Job: keep the windings off the steel of a stepper's stator. One piece goes in from each end of the 45 mm stack, so 40,000 a year. Datum: stack face on the axis, z pointing away from the steel; sizes in mm.

Each of the eight slots lies between an octagon 74 across flats and a circle of 28.4 radius, beside poles 8.5 wide centred every 45° from x. Slot corners have 0.8 radius. The mouths are 2.6 wide and must stay open for the winding needle.

A coil of 1.0 wire sits on each pole between radii 29.8 and 35.5, and builds up 5 thick. Above the coils a 1.6 thick joining board rests at z 7.5; it has 1.8 holes at radius 37.3, at 22.5°, 112.5°, 247.5° and 337.5°. The end bell leaves 12 of height, outside radius 26. Expect 120 °C and up to 134 V.

Glass-filled nylon is moulded in a plain two-plate tool that parts at the stack face. Liners reach 22 mm into the slots, so the two pieces stop 1 mm apart in a 45 mm stack and cannot hold each other off the steel. They are 1.2 mm thick at the root with 0.15 mm of play, and 0.5° of draft thins them to about 0.8 mm at the tip.

A 1.2 mm cap covers the pole ends. On it a coil 5 mm thick reaches z 6.2. The inner fence is 6.5 mm high and keeps the wire away from the rotor. The outer rim is 7.5 mm high and carries the joining board 1.3 mm above the coils.

Four 1.6 mm pegs locate that board. Their uneven angles stop it from being turned round, though not from being turned over. Cap, liners and fence are all slit at the slot mouths, so the needle's path stays open.

CAD program (CadQuery, mm):

```python
"""Slot insulator. z = 0 lies on the stack; the liners reach down into the slots."""

import math
import cadquery as cq

POLES = 8
POLE_W = 8.5
POLE_STEP = 360 / POLES
YOKE, SHOE_R, MOUTH_W, SLOT_R = 37, 28.4, 2.6, 0.8
LINER_PLAY, LINER_T, LINER_L, LINER_DRAFT = 0.15, 1.2, 22, 0.5
CAP_T, FENCE_R, FENCE_T, FENCE_H, RIM_H = 1.2, 27.5, 1.4, 6.5, 7.5
PEG_AT, PEG_POST_D, PEG_D, PEG_H = 37.3, 3, 1.6, 2.4
PEG_ANGLES = [22.5, 112.5, 247.5, 337.5]
MOULD_DRAFT = 1


def polar(radius, degrees):
    return radius * math.cos(math.radians(degrees)), radius * math.sin(math.radians(degrees))


def draft(height, degrees):
    return height * math.tan(math.radians(degrees))


def octagon(half, radius):
    corner = half / math.cos(math.radians(POLE_STEP / 2))
    points = [polar(corner, (i + 0.5) * POLE_STEP) for i in range(POLES)]
    return cq.Sketch().polygon(points + points[:1]).vertices().fillet(radius)


def slot(inset, shrink=0):
    """One of the eight winding slots, between the poles at 0 and 45 degrees."""
    half = YOKE - inset - shrink
    side = POLE_W / 2 + inset + shrink
    middle = math.radians(POLE_STEP / 2)
    lean = math.degrees(math.atan2(side, half))
    points = [
        polar(side / math.sin(middle), POLE_STEP / 2),
        (half, side),
        polar(half / math.cos(middle), POLE_STEP / 2),
        polar(math.hypot(half, side), POLE_STEP - lean),
    ]
    return (
        cq.Sketch()
        .polygon(points + points[:1])
        .circle(SHOE_R + inset + shrink, mode="s")
        .reset()
        .vertices()
        .fillet(max(SLOT_R - inset, 0.3) - shrink)
    )


def mouth(z, height, spread=0):
    """The slit into one slot, wider by spread on each side at its far end."""
    half = MOUTH_W / 2
    return (
        cq.Workplane("YZ", origin=(SHOE_R - 4, 0, z))
        .polyline([(-half, 0), (half, 0), (half + spread, height), (-half - spread, height)])
        .close()
        .extrude(8)
        .rotate((0, 0, 0), (0, 0, 1), POLE_STEP / 2)
    )


def drafted(start, end, z, height):
    return (
        cq.Workplane("XY", origin=(0, 0, z))
        .placeSketch(start, end.moved(cq.Location(cq.Vector(0, 0, height))))
        .loft(ruled=True)
    )


def around(body):
    """A copy of the body at every slot."""
    shape = body.val()
    return cq.Workplane("XY").polarArray(0, 0, 360, POLES).eachpoint(lambda loc: shape.moved(loc))


# cap
window = slot(LINER_PLAY + LINER_T)
cap = (
    cq.Workplane("XY")
    .placeSketch(octagon(YOKE - LINER_PLAY, SLOT_R))
    .extrude(CAP_T)
    .cut(cq.Workplane("XY").circle(FENCE_R).extrude(CAP_T))
    .cut(around(cq.Workplane("XY").placeSketch(window).extrude(CAP_T)))
    .cut(around(mouth(0, CAP_T)))
)

# slot liners
slope = draft(LINER_L, LINER_DRAFT)
liner = (
    drafted(slot(LINER_PLAY), slot(LINER_PLAY, slope), 0, -LINER_L)
    .cut(drafted(window, slot(LINER_PLAY + LINER_T, -slope), 0, -LINER_L))
    .cut(mouth(0, -LINER_L, slope))
)

# fence
slope = draft(FENCE_H - CAP_T, MOULD_DRAFT)
fence = (
    cq.Workplane("XZ")
    .polyline([
        (FENCE_R, CAP_T),
        (FENCE_R + FENCE_T, CAP_T),
        (FENCE_R + FENCE_T - slope, FENCE_H),
        (FENCE_R + slope, FENCE_H),
    ])
    .close()
    .revolve(360, (0, 0, 0), (0, 1, 0))
    .cut(around(mouth(CAP_T, FENCE_H - CAP_T, slope)))
)

# rim
slope = draft(RIM_H - CAP_T, MOULD_DRAFT)
outer, inner = YOKE - LINER_PLAY, YOKE - LINER_PLAY - LINER_T
rim = drafted(
    octagon(outer, SLOT_R), octagon(outer - slope, SLOT_R - slope), CAP_T, RIM_H - CAP_T
).cut(
    drafted(octagon(inner, 0.3), octagon(inner + slope, 0.3 + slope), CAP_T, RIM_H - CAP_T)
)

# pegs
peg = (
    cq.Workplane("XZ")
    .polyline([
        (0, 0),
        (PEG_POST_D / 2 + 0.1, 0),
        (PEG_POST_D / 2, RIM_H),
        (PEG_D / 2, RIM_H),
        (PEG_D / 2 - 0.1, RIM_H + PEG_H),
        (0, RIM_H + PEG_H),
    ])
    .close()
    .revolve(360, (0, 0, 0), (0, 1, 0))
)

insulator = cap.union(around(liner)).union(fence).union(rim)
for angle in PEG_ANGLES:
    insulator = insulator.union(peg.translate((*polar(PEG_AT, angle), 0)))

result = insulator
```
